- Carries one row of eight magnets on a servo motor's shaft. Two identical cores sit face to face, 30 mm long together.
- The second row must stand 7.5° round from the first, without a fixture to set it.
- Shaft seat: ground to 16.03 to 16.04.
- Magnets: inner radius 10.05, each 39° wide and 14.8 long, glued on at an even pitch with a 0.05 mm glue line.
- It must carry magnetic flux between the magnets.
- Torque: about 1 N m each at peak; speed to 4500 rpm.
- 40,000 a year.

Even spacing and a fixed offset would cost a jig at every gluing, so I put both into the part. Pressed and sintered steel carries the flux and gives the ribs and faces for nothing once the tool exists; only the bore is reamed, to 16, for a press fit of 0.03 to 0.04 mm.

The body is 20 mm across and 15 long. Eight ribs, 0.9 wide and 0.5 high, stand between the magnets. The gap there is 1.05 mm, so each magnet has about 0.08 mm on either side.

One end face has a dog 3 mm wide and 0.8 high, and a notch opposite. Both are turned 3.75° from the magnets' pattern, so when two cores meet face to face the rows stand 7.5° apart. The dog's flanks lean by 10° so that it leaves the punch and finds its notch. The plain end of the bore is countersunk by 0.4 mm.

The part in build123d (millimetres):

```python
"""Rotor core."""

import math
from build123d import *

LEAD = 0.4                      # lead-in chamfer
PLAY = 0.04                     # on each side of the dog in its notch
SHEET_T = 0.5
SHEETS = 60
STACK_L = SHEETS * SHEET_T
CORE_SEAT_D = 16
POLES, ROW_OFFSET = 8, 7.5
CORE_D, CORE_L, CORE_RIB_W, CORE_RIB_H = 20, STACK_L / 2, 0.9, 0.5
DOG_W, DOG_H, DOG_DRAFT = 3, 0.8, 10


def level(z):
    return Plane.XY.offset(z)


def drafted(sketch, amount, angle):
    """A level sketch pulled along Z, its sides leaning in by the draft."""
    way = (0, 0, math.copysign(1, amount))
    with BuildPart() as prisms:
        for face in sketch.faces():
            with BuildPart(mode=Mode.PRIVATE) as prism:
                extrude(face, amount=abs(amount), dir=way)
                draft(prism.faces().filter_by(Axis.Z, reverse=True), Plane(face.center(), z_dir=way), angle)
            add(prism.part)
    return prisms.part


def core_section(z=0):
    """A rib stands between each two magnets."""
    with BuildSketch(level(z)) as section:
        Circle(CORE_D / 2)
        with PolarLocations(CORE_D / 2, POLES, 180 / POLES):
            RectangleRounded(2 * CORE_RIB_H, CORE_RIB_W, 0.2)
    return section.sketch


def rotor_core_pressing(bore):
    """One row's core. Two go on face to face, and the dog of each enters the other's notch: that offsets the rows."""
    dog_angle = 90 + ROW_OFFSET / 2
    with BuildPart() as core:
        extrude(core_section(), amount=CORE_L)
        for angle, height, width, mode in ((dog_angle, DOG_H, DOG_W, Mode.ADD), (dog_angle + 180, -DOG_H - 0.1, DOG_W + 2 * PLAY, Mode.SUBTRACT)):
            with BuildSketch(level(CORE_L), mode=Mode.PRIVATE) as plan:
                Rectangle(CORE_D, width, rotation=angle, align=(Align.MIN, Align.CENTER))
            add(drafted(plan.sketch, height, DOG_DRAFT), mode=mode)
        extrude(core_section(), amount=CORE_L + DOG_H, mode=Mode.INTERSECT)
        Hole(bore / 2)
    return core.part


FLIP = Rot(180, 0, 0)

with BuildPart() as core:
    add(rotor_core_pressing(CORE_SEAT_D))
    with Locations(FLIP):
        CounterSinkHole(CORE_SEAT_D / 2, CORE_SEAT_D / 2 + LEAD, counter_sink_angle=90)

result = core.part
```
